The deck of a small sprayer lies on two frame rails and carries a plastic tank. Datum: the rails' top, midway between the axles; y aft.

- Rails 40 wide at x ±135, from y −370 to 398. M6 threads at y −355, −325, 350 and 380; M4 threads at x ±127 and ±143, y 283.
- Cross members 30 wide join the rails at y ±162, their tops flush.
- The liquid presses with 640 N. It stands up to 270 mm deep on the tank's floor, which ends at y 268. A sump, 212 × 282, hangs through the middle. At y −137 the tank's sides stand at x ±150.
- A pump of about 3.7 kg stands on a rubber foot at (−19, 316).
- M8 tank bolts at (±80, 162). At (±80, −162), 10 mm shoulders slide 4.5 mm along and 1 mm across.
- Ahead of y −202 the electrics between the rails are reached from above.
- A cover's inner walls stand at x ±154 and lean in 3°. Its M4 screws sit 11 mm up, at y −349 and −207. A bulkhead stands on the deck at y −194, with a 6 mm seal on its front.
- Two latch keepers: M3 at x ±76, y 426 and 434. A door's outer face lies below, at y 447.
- 500 a year; washed down.

The frame below carries most of the tank's load. The pump's foot stands on the sheet alone, between rails 230 mm apart. Its 36 N in the middle of a strip 100 mm wide gives 36 × 230 / 4 = 2070 N mm, over 100 × 1.9² / 6 = 60 mm³, or 34 MPa. Behind the rear cross member, from y 177 to 268, the tank's floor lies on the sheet too. Water 270 mm deep over 230 × 91 mm weighs 55 N. Spread over the span it gives 55 × 230 / 8 = 1580 N mm, over 91 × 1.9² / 6 = 55 mm³, or 29 MPa. Even if both fell on one strip, that is 63 MPa against a yield of 235. So 1.9 mm S235 sheet is enough, laser-cut, folded, and painted because it is washed down. The sump's opening is 224 × 294, which leaves 6 mm all round for a moulded tank. Ahead of y −202 only two arms remain on the rails, and the electrics lie open.

Along each arm an upstand 19 mm high leans in at the cover's 3°. It lies flat against the cover's wall and takes its screws. Two short tabs further back locate the tank during assembly. All the flanges on one side share a bend line, so the blank needs only two bend lines.

The rear tank holes are 10 mm for M8. The front ones are slots of 13 × 20, which give 5 mm each way along and 1.5 across. Thin sheet holds no thread, so the cover and keeper holes are sized for clinch nuts. The tail runs 1.5 mm past the door as an eave.

The model, in CadQuery:

```python
"""Deck."""

import math
import cadquery as cq

SIDES = (1, -1)
CLEAR = {3: 3.4, 4: 4.5, 5: 5.5, 6: 6.6, 8: 9}
SHEET = 1.9
RAIL = 40
RAIL_X = 135
RAIL_Z = 268
RAIL_IN = RAIL_X - RAIL / 2
RAIL_TOP = RAIL_Z + RAIL / 2
NOSE_Y = -370
TAIL_Y = 398
CLINCH = {3: (4.2, 6.3, 1.5), 4: (5.4, 7.9, 2)}  # hole, body, height; behind the deck's sheet
CROSS_Y = 162
TANK_HOLE = 10
TANK_SLOT = (13, 20, 5)
DECK_HALF = 153
DECK_FRONT = -202
DECK_EAVE = 1.5
DECK_SCREWS = [(RAIL_X - 8, 283), (RAIL_X + 8, 283)]
TAB_W, UPSTAND_H, TANK_TAB_H, TANK_TAB_Y = 14, 19, 13, -137
BULKHEAD_Y = -194
CORNER_GAP = 0.5
DOOR_Y = 445
BUMPER_HOLES = (70, 100)
BUMPER_Y = {-1: -425, 1: 450}
BUMPER_BOLT_Y = [BUMPER_Y[end] - end * h for end in (-1, 1) for h in BUMPER_HOLES]
LATCH_X = 76
KEEPER_HOLES_Y = (434, 426)
COVER_HALF = 156
COVER_LOW = 290
COVER_WALL = 2
COVER_DRAFT = 3
COVER_SCREW_Y, COVER_SCREW_H = (-349, -207), 9
COVER_SEAL = (7, 6)


def slope(angle):
    return math.tan(math.radians(angle))


SUMP_HALF = 106
SUMP_Y = 141
SUMP_R = 10
TANK_BOLT_X = 80


def setback(angle, t):
    """From a bend's start to the corner of its outer faces."""
    return 2 * t * slope(abs(angle) / 2)


def cover_inside(z):
    """Half the cover's inner width at a height."""
    return COVER_HALF - COVER_WALL - (z - COVER_LOW) * slope(COVER_DRAFT)


def flange(root, angle, y0, y1, high):
    """A flange on the +x side, bent up from the sheet with an inside radius of one thickness."""
    def at(radius, turn, along=0):
        a = math.radians(turn)
        return (root + radius * math.sin(a) + along * math.cos(a),
                2 * SHEET - radius * math.cos(a) + along * math.sin(a))

    straight = high - 2 * SHEET
    return (
        cq.Workplane("XZ", origin=(0, y1, 0))
        .moveTo(root - 8, 0)
        .lineTo(root, 0)
        .threePointArc(at(2 * SHEET, angle / 2), at(2 * SHEET, angle))
        .lineTo(*at(2 * SHEET, angle, straight))
        .lineTo(*at(SHEET, angle, straight))
        .lineTo(*at(SHEET, angle))
        .threePointArc(at(SHEET, angle / 2), at(SHEET, 0))
        .lineTo(root - 8, SHEET)
        .close()
        .extrude(y1 - y0)
        .faces(">Z").edges("not |Y").fillet(1.5)
    )


def cover_screw_places():
    """On the cover's outer face, square to it."""
    lean = math.radians(COVER_DRAFT)
    return [cq.Plane(origin=(s * (COVER_HALF - COVER_SCREW_H * math.tan(lean)), y, COVER_LOW + COVER_SCREW_H),
                     xDir=(0, 1, 0), normal=(s * math.cos(lean), 0, math.sin(lean)))
            for s in SIDES for y in COVER_SCREW_Y]


# on each side an upstand inside the cover, and a tab that locates the tank
angle = 90 + COVER_DRAFT
root = cover_inside(RAIL_TOP) - setback(angle, SHEET)
front, tail = NOSE_Y + CORNER_GAP, DOOR_Y + SHEET + DECK_EAVE
flanges = [(front, BULKHEAD_Y - COVER_SEAL[1], UPSTAND_H), (TANK_TAB_Y - TAB_W / 2, TANK_TAB_Y + TAB_W / 2, TANK_TAB_H)]
side = [(RAIL_IN + 2, DECK_FRONT), (RAIL_IN + 2, front), (root - 2.5, front), (root - 2.5, TANK_TAB_Y + TAB_W), (DECK_HALF, TANK_TAB_Y + 2 * TAB_W), (DECK_HALF, TAIL_Y), (RAIL_IN, TAIL_Y), (RAIL_IN, tail)]

deck = (
    cq.Workplane("XY")
    .polyline(side + [(-x, y) for x, y in side[::-1]])
    .close()
    .extrude(SHEET)
    .edges("|Z").fillet(2)
)
for y0, y1, high in flanges:
    tab = flange(root, angle, y0, y1, high)
    deck = deck.union(tab).union(tab.mirror("YZ"))

sump = cq.Workplane("XY").rect(2 * SUMP_HALF + 12, 2 * SUMP_Y + 12).extrude(SHEET).edges("|Z").fillet(SUMP_R)
deck = deck.cut(sump)

slot_w, slot_h, slot_r = TANK_SLOT
tank_slot = cq.Workplane("XY").rect(slot_w, slot_h).extrude(SHEET).edges("|Z").fillet(slot_r)
for s in SIDES:
    deck = deck.cut(tank_slot.translate((s * TANK_BOLT_X, -CROSS_Y, 0)))

for d, places in (
    (CLEAR[6], [(RAIL_X, y) for y in BUMPER_BOLT_Y]),
    (CLEAR[4], DECK_SCREWS),
    (TANK_HOLE, [(TANK_BOLT_X, CROSS_Y)]),
    (CLINCH[3][0], [(LATCH_X, y) for y in KEEPER_HOLES_Y]),
):
    holes = cq.Workplane("XY").pushPoints([(s * x, y) for s in SIDES for x, y in places]).circle(d / 2).extrude(SHEET)
    deck = deck.cut(holes)

# holes for the clinch nuts that hold the cover
for place in cover_screw_places():
    hole = cq.Workplane(place).workplane(offset=1 - COVER_WALL).circle(CLINCH[4][0] / 2).extrude(-(1 + 2 * SHEET))
    deck = deck.cut(hole.translate((0, 0, -RAIL_TOP)))

result = deck
```
